The connector plate at the back of a robot's base has to keep coolant out of the wiring behind it. Design the seal between them. The datum is the plate's centre.

- Plate: flat steel, 154 × 106 mm, corner radius 6 mm, 4.8 mm thick.
- Base: a flat milled face round a window 128 mm wide and 88 mm high, corner radius 9 mm.
- Six M4 screws, 71 mm to each side, at heights of −44, 0 and +44 mm.
- The plate comes off for service, and the seal should go back on with it.
- Cutting fluid and oil splash; no pressure.
- Make 800 a year.

Both faces are flat, so a flat sheet seals them. Nitrile rubber stands oil and cutting fluid. At this number the laser cuts it straight from 1 mm sheet, with no tool to buy.

The outline follows the plate. The opening is 128 × 90 mm with 3 mm corners, so no rubber hangs into the window. That leaves a frame 13 mm wide at the sides, where the screws are, and 8 mm above and below. The 4.5 mm screw holes keep 4.7 mm of rubber on their inner side, and the seal runs there, inside the screws.

Tightened to 0.85 mm, the sheet is squeezed by 15%. The weak places are the long edges, with 142 mm between screws; they rely on the stiffness of the 4.8 mm plate, and a splash test should look there first.

The part in CadQuery (millimetres):

```python
"""Gasket."""

import cadquery as cq

CLEAR = {3: 3.4, 4: 4.5, 5: 5.5, 6: 6.6, 8: 9, 10: 11, 12: 14}
PANEL_W = 154
PANEL_H = 106
WINDOW_W = 128
WINDOW_H = 88
GASKET = 1
PANEL_SCREWS = [(x, y) for x in (-71, 71) for y in (-44, 0, 44)]

window = (
    cq.Workplane("XY")
    .rect(WINDOW_W, WINDOW_H + 2)
    .extrude(GASKET)
    .edges("|Z")
    .fillet(3)
)

gasket = (
    cq.Workplane("XY")
    .rect(PANEL_W, PANEL_H)
    .extrude(GASKET)
    .edges("|Z")
    .fillet(6)
    .cut(window)
)

screw_holes = (
    cq.Workplane("XY")
    .pushPoints(PANEL_SCREWS)
    .circle(CLEAR[4] / 2)
    .extrude(GASKET)
)

result = gasket.cut(screw_holes)
```
